A vertical ball screw hangs from its upper bearings, and your part holds them on an upright plate. It takes 340 N in running and 680 N at peak, up or down. 200 a year.

Datum: the screw's axis, and the height of the shoulder on which its bearings sit. The plate's face is 18 mm behind the axis. Two M4 x 16 screws come through its 8 mm, 13.5 mm either side at height 1.5, and two 4 mm dowels stand out by 6 mm, 13.5 mm either side at height 9.5.

The journal is 8 mm. A retaining plate comes on top, with M3 screws 14 mm either side, 9 mm ahead of the axis and 3 mm behind it. At the top of travel the nut's flange is at height -9; two rubber buffers, 6 mm high with M3 studs, must meet it, 14 mm either side and 3.5 mm ahead.

Sideways you have 18.7 mm on one side of the axis and 21.5 on the other.

The screw must not shift under push or pull, so I use a pair of 708 angular contact bearings, 8 x 22 x 7 mm each. Their seat is 13.4 mm deep for 14 mm of bearing. At full width they stand 0.6 mm proud, and the retaining plate clamps the rings instead of the block. A ring may be 0.12 mm narrow, or 0.25 mm if it is made for pairing: in a seat 13.9 mm deep such a pair would lie up to 0.4 mm below the block's top, and the screw could shift. In this one even the narrowest pair stands 0.1 mm proud.

The buffers fix the underside: 6 mm above the flange's end position is height -3. That leaves a 3 mm ledge under the bearings, with a 19 mm opening for the screw.

The block is 36 mm wide and 33 mm deep, milled from 6061. The walls round the seat are 7 mm at the sides and rear and 4 mm in front. The seat is bored in the set-up that cuts the mounting face, so the screw stands parallel to the plate.

The low screws are the hardest-worked spot. A downward peak tips the block over its lower edge, 4.5 mm away: 680 x 18 / (4.5 x 2) = 1,360 N on each M4, which has 8 mm of thread.

The model, in CadQuery:

```python
"""Upper support. Holds the pair of 708 angular contact bearings. They stand 0.6 proud at full width and 0.1 at their narrowest, so that the retainer clamps any pair.

x = 0 is the plate's face, and x runs toward the plate. The screw's axis stands at x = -18, y = -15, and the bearings' shoulder at z = 151.
"""

import cadquery as cq

PITCH = {3: 0.5, 4: 0.7, 5: 0.8, 6: 1, 8: 1.25}
TAP_DRILL = {3: 2.5, 4: 3.3, 5: 4.2, 6: 5, 8: 6.8}
SLIP = 0.02
DOWEL, DOWEL_L = 4, 14  # diameter and length of the dowels that locate the block on the plate
LEAD_IN = 0.5


def grid(first, second):
    return [(a, b) for a in first for b in second]


def both(size, middle=0):
    return (middle - size, middle + size)


Z_BUFFER = (8, 6, 3, 6)
BEARINGS = {686: (6, 13, 5, 8.2), 688: (8, 16, 5, 10.6), 708: (8, 22, 7, 12.5)}  # bore, outside, width, inner ring
BACK_T = 8
SCREW_AT = (-18, -15)
SCREW_THREAD = (8, 151)
SUPPORT_HALF = 18
UPPER_SUPPORT = ((-33, 0), (148, 165))
UPPER_SCREWS = grid(both(13.5, SCREW_AT[1]), [152.5])
UPPER_DOWELS = grid(both(13.5, SCREW_AT[1]), [160.5])
UPPER_SEAT = BEARINGS[708][1]
Z_BUFFERS = grid([-3.5], both(14))  # from the screw's axis
RETAINER_NIP = 0.6  # at full width; each of the two rings may be 0.25 narrower
RETAINER_SCREWS = grid((-9, 3), both(14))  # from the screw's axis


def drilled(body, plane, points, d, depth):
    return body.copyWorkplane(cq.Workplane(plane)).pushPoints(points).circle(d / 2).cutBlind(-depth)


def tapped(body, plane, points, m, depth):
    body = drilled(body, plane, points, m, depth)
    return drilled(body, plane, points, TAP_DRILL[m], depth + 3 * PITCH[m])


def reamed(body, plane, points, d, depth):
    """A blind seat, with room under the reamer's end."""
    body = drilled(body, plane, points, d, depth)
    return drilled(body, plane, points, round(d - 0.2, 1), depth + 1)


x, z = UPPER_SUPPORT
face = z[1] - RETAINER_NIP
back = cq.Plane.named("YZ")
top = cq.Plane(origin=(*SCREW_AT, face), xDir=(1, 0, 0), normal=(0, 0, 1))
under = cq.Plane(origin=(*SCREW_AT, z[0]), xDir=(1, 0, 0), normal=(0, 0, -1))

piece = cq.Workplane("XY").box(x[1] - x[0], 2 * SUPPORT_HALF, face - z[0]).translate(
    (sum(x) / 2, SCREW_AT[1], (z[0] + face) / 2)
)

# A bore for the bearings, with a lead-in.
piece = drilled(piece, top, [(0, 0)], UPPER_SEAT, face - SCREW_THREAD[1])
piece = piece.faces(">Z").edges("%CIRCLE").chamfer(LEAD_IN)
piece = drilled(piece, top, [(0, 0)], 19, face - z[0])

piece = tapped(piece, back, UPPER_SCREWS, 4, 9)
piece = reamed(piece, back, UPPER_DOWELS, DOWEL + SLIP, DOWEL_L - BACK_T + 0.5)
piece = tapped(piece, top, RETAINER_SCREWS, 3, 6)
piece = tapped(piece, under, Z_BUFFERS, Z_BUFFER[2], Z_BUFFER[3] + 1.5)

result = piece
```
